This is the bare circuit board of a toy quadcopter. It carries the control electronics and passes up to 7.2 A from the cell to four motors. Origin: the centre of the rotor square, nose to -y.

The board lies in a recess whose walls are 18.5 mm from each rotor axis (x and y ±23) and 19.55 mm from the centre along x and y. It rests on four posts, 18.03 mm out on ±x and ±y. From each post a 1.4 mm shank rises through the board.

Connections:
- four two-pole motor sockets, 1.25 mm pitch, 0.35 mm pins, pairs centred at x ±13.2, y ±2.9;
- two power leads at x ±3, y 15.2;
- an antenna wire at x -3.1, y -15.6.

Keep it light: the whole craft has 23.5 g. It must take 1 m falls. Yearly need: 200,000.

Weight and the posts' short span allow FR4 of 0.8 mm, made as an ordinary etched and routed board.

The outline takes all the area that the recess offers. Four arcs of 18.7 mm radius about the rotor axes leave 27.7 mm across the waist, and the ends reach 19.35 mm from the centre. That is 0.2 mm of play all round. Corners are rounded to 0.6 mm.

At the posts I use open notches, 1.6 mm wide. A closed hole of that size would leave only 0.5 mm of board outside it. The notches point four ways, so together they locate the board in x and y with 0.1 mm of play at each shank.

The socket pins get 0.5 mm holes, the power leads 1 mm and the antenna 0.6 mm.

The part in CadQuery (millimetres):

```python
"""Flight board."""

import math
import cadquery as cq

ROTOR = 23  # half the side of the rotor square
SCREW_R = 25.5 / math.sqrt(2)
BOARD_T = 0.8
BOARD_REACH = 19.35
BOARD_WAIST_R = 18.7
BOARD_CORNER = 0.6
NOTCH_W = 1.6
SOCKET_X, SOCKET_Y = 13.2, 2.9  # the pins of the motor sockets under the board
PICO_PITCH = 1.25
PICO_HOLE_D = 0.5
POWER_PAD_X, POWER_PAD_Y, POWER_HOLE_D = 3, 15.2, 1
ANTENNA_AT, ANTENNA_HOLE_D = (-3.1, -15.6), 0.6

socket_pins = [
    (x, y + dy)
    for x in (-SOCKET_X, SOCKET_X)
    for y in (-SOCKET_Y, SOCKET_Y)
    for dy in (-PICO_PITCH / 2, PICO_PITCH / 2)
]

outline = (
    cq.Workplane("XY")
    .rect(2 * BOARD_REACH, 2 * BOARD_REACH)
    .extrude(BOARD_T)
    .faces(">Z")
    .workplane(origin=(0, 0, 0))
    .rarray(2 * ROTOR, 2 * ROTOR, 2, 2)
    .circle(BOARD_WAIST_R)
    .cutThruAll()
    .edges("|Z")
    .fillet(BOARD_CORNER)
)

board = (
    outline.faces(">Z")
    .workplane(origin=(0, 0, 0))
    .polarArray(SCREW_R + NOTCH_W, 0, 360, 4)
    .slot2D(3 * NOTCH_W, NOTCH_W)
    .cutThruAll()
    .pushPoints(socket_pins)
    .hole(PICO_HOLE_D)
    .pushPoints([(POWER_PAD_X, POWER_PAD_Y), (-POWER_PAD_X, POWER_PAD_Y)])
    .hole(POWER_HOLE_D)
    .pushPoints([ANTENNA_AT])
    .hole(ANTENNA_HOLE_D)
)

result = board
```
